- Closes the gap between a robot's sloping shoulders and its turning neck, and keeps rain out of the body.
- Datum: the neck's axis, and a level plane 1.5 mm under the neck sleeve.
- The sleeve's underside has a ring groove, from 46.25 to 52.25 mm radius, 2.5 mm deep. It turns; nothing may touch it.
- Shoulder surface: flat, sloping down to the front by 15.5°. It passes 41.4 mm below the datum at a point 12.6 mm ahead of the axis. It has a 196 mm hole, centred on that point, and is flat to 130 mm from its own centre, which lies 7 mm further down the slope.
- Four M4 spacers end 7 mm below the datum, on a 136 mm circle, on the diagonals.
- The part is glued to the shoulder cover all round its foot, and holds it down on its seal.
- Outdoors in sun and rain, dark grey.
- 150 a year.

A rain rim on top and screw wells beneath can't both be vacuum formed, so this piece is moulded. ASA, coloured through, stands the sun without paint.

The body is a cone square to the shoulder, 242 mm across its foot, with its sides 43° from the axis. It is cut level at the datum, so it is about 73 mm high in front and 9 mm at the back. The wall is 2.5 mm. The foot stands 0.18 mm off the shoulder, to leave room for the glue.

Round the 96 mm neck hole stands a rim 3 mm high. It enters the sleeve's groove with 1 mm to spare above and more than 1.5 mm at the sides. Water running down the neck would have to climb it.

Four wells reach down 7 mm to the spacers. Their floors are 2.5 mm thick and lie deep enough to sink M4 button heads 2.3 mm below the top, clear of the turning sleeve. The wells and the neck hole taper for the tool, which parts on the sloping foot.

The wells lie outside the sleeve, where its drips land, and they have no drain. Past a bare screw head, water could seep through the 4.5 mm hole in the floor and into the body. So each head is bedded in neutral-cure silicone sealant when the collar is screwed down, and afresh whenever its screw has been out.

The part in FreeCAD (millimetres):

```python
"""Collar."""

import math
import FreeCAD as App
import Part
from FreeCAD import Vector

SHOULDER_Z = 1090
SEAM = 2
BOND = 0.12
TORSO_TOP = 1144
TORSO_TILT = 12.5
RING_PROFILE = [(0, 6), (136, 6, 60), (164, 1, 8), (176, -24, 120), (189, -78)]
RING_RISE = 35
RING_AHEAD = 10
RING_TILT = 3
COLLAR_R, COLLAR_SLOPE, COLLAR_BACK, COLLAR_TOP, COLLAR_WALL, COLLAR_HOLE = 121, 43, 7, 1227, 2.5, 96
COLLAR_PCD = 136
COLLAR_SPACER = 130
CLEAR = {3: 3.4, 4: 4.5, 5: 5.5, 6: 6.6, 8: 9}


def sin(a):
    return math.sin(math.radians(a))


def cos(a):
    return math.cos(math.radians(a))


def tan(a):
    return math.tan(math.radians(a))


def around(r, angles):
    """Points at a radius, by their bearing from the front."""
    return [(r * sin(a), -r * cos(a)) for a in angles]


DIAGONALS = (45, 135, -135, -45)


def turn(points):
    """A section of corners (r, z), revolved about z."""
    corners = [Vector(r, 0, z) for r, z in points]
    face = Part.Face(Part.makePolygon(corners + corners[:1]))
    return face.revolve(Vector(0, 0, 0), Vector(0, 0, 1), 360)


def rods(points, d, z0, z1):
    """Cylinders along z, at points of a plane."""
    return [Part.makeCylinder(d / 2, z1 - z0, Vector(x, y, z0)) for x, y in points]


def cone(r, z, lean, z0, z1, inset=0):
    """A cone that has radius r at height z and narrows upward; its seam lies at +x."""
    low, high = (r - (h - z) * tan(lean) - inset / cos(lean) for h in (z0, z1))
    return Part.makeCone(low, high, z1 - z0, Vector(0, 0, z0))


def place(x, y, z, tilt=0):
    """A position, tilted about x."""
    return App.Placement(Vector(x, y, z), App.Rotation(Vector(1, 0, 0), tilt))


TORSO_RIM = place(0, 0, TORSO_TOP, TORSO_TILT)
RING_RIM = TORSO_RIM * place(0, 0, SEAM)
RING_AXIS = place(0, -RING_AHEAD, RING_RISE, RING_TILT)  # in the shoulder cover's own frame
COLLAR_SEAT = place(0, 0, -COLLAR_TOP) * RING_RIM * RING_AXIS * place(0, COLLAR_BACK, RING_PROFILE[0][1] + 1.5 * BOND)  # in the collar's own frame


def between(shape, z0, z1):
    """Trims to two heights."""
    return shape.common(Part.makeBox(1000, 1000, z1 - z0, Vector(-500, -500, z0)))


def collar_body(inset=0):
    """A cone square to the shoulder, cut level under the neck."""
    seam_back = App.Placement(Vector(0, 0, 0), App.Rotation(Vector(0, 0, 1), 90))
    body = cone(COLLAR_R, 0, COLLAR_SLOPE, -2 * inset, 90, inset)
    body = body.transformed((COLLAR_SEAT * seam_back).toMatrix())
    body = between(body, -200, -inset)
    rim = [e for e in body.Edges if abs(e.CenterOfMass.z + inset) < 0.01]
    return body.makeFillet(5 - inset, rim)


COLLAR_SCREWS, COLLAR_BOSS = around(COLLAR_PCD / 2, DIAGONALS), COLLAR_TOP - SHOULDER_Z - COLLAR_SPACER

bore = COLLAR_HOLE / 2
collar = collar_body().cut(collar_body(COLLAR_WALL))
collar = collar.fuse(turn([(bore - 1, -1), (bore + 2.6, -1), (bore + 2.3, 3), (bore - 1, 3)])).removeSplitter()  # rain rim, under the neck sleeve
collar = collar.cut(Part.makeCone(bore, bore + 0.2, 8, Vector(0, 0, -4)))
collar = collar.multiFuse([Part.makeCone(6, 6.2, COLLAR_BOSS - 1, Vector(x, y, -COLLAR_BOSS)) for x, y in COLLAR_SCREWS]).removeSplitter()  # screw wells
collar = collar.cut([Part.makeCone(4.1, 4.3, COLLAR_BOSS, Vector(x, y, COLLAR_WALL - COLLAR_BOSS)) for x, y in COLLAR_SCREWS])
collar = collar.cut(rods(COLLAR_SCREWS, CLEAR[4], -10, 0))  # the screw heads are bedded in sealant, to keep rain out

result = collar
Part.show(result)
```
